The print bed of a large 3D printer is an 8 mm aluminium plate, 1890 x 1400 mm, on a welded frame of 6063 tube. Seven equal members, 312 mm apart, run from front to rear between plate and tubes. Positions are from the bed's middle.

- Four tubes, each 50 mm wide, cross below with their tops level. Their middles are at ±215 and ±645 mm.
- Along the front and rear edges of the plate run rims 20 mm wide, whose inner faces are at ±680 mm. The members carry them. The rims' finished tops are 20 mm above the tubes, and the plate lies on rims and members alike.
- Countersunk M6 x 20 screws hold the plate at 0 and ±570 mm.
- The seat for the plate must be flat after welding.
- A 150 kg piece may stand over one member.
- 280 members a year.

A solid 20 x 20 mm bar of 6063, 1360 mm long, fills the height between tubes and plate and just fits between the rims. It is the same alloy as the frame, so it can be welded to the end tubes and the rims.

Welding pulls a frame out of flat. The bar is therefore sawn from 25 x 20 mm stock set on edge, and the extra 5 mm is milled off level with the rims once the frame is welded. The three M6 threads follow, so they start from the finished face. They go right through, and each screw has 12 mm of thread under the plate.

The clear span between tubes is 380 mm. If one joist took all 150 kg at the middle, where a thread narrows it to 14 mm, the stress would be 1472 N x 380 mm / 4 / 933 mm³ = 150 MPa. That is below the alloy's yield of about 170 MPa, and the plate also spreads the load to the next joists.

CAD program (CadQuery, mm):

```python
"""Bed joist."""

import cadquery as cq

BED_W = 1400
BAR = 20
JOIST_HOLES = (-570, 0, 570)

result = (
    cq.Workplane("XY")
    .box(BAR, BED_W - 2 * BAR, BAR)
    .pushPoints([(0, y) for y in JOIST_HOLES])
    .circle(6 / 2)
    .cutThruAll()
)
```
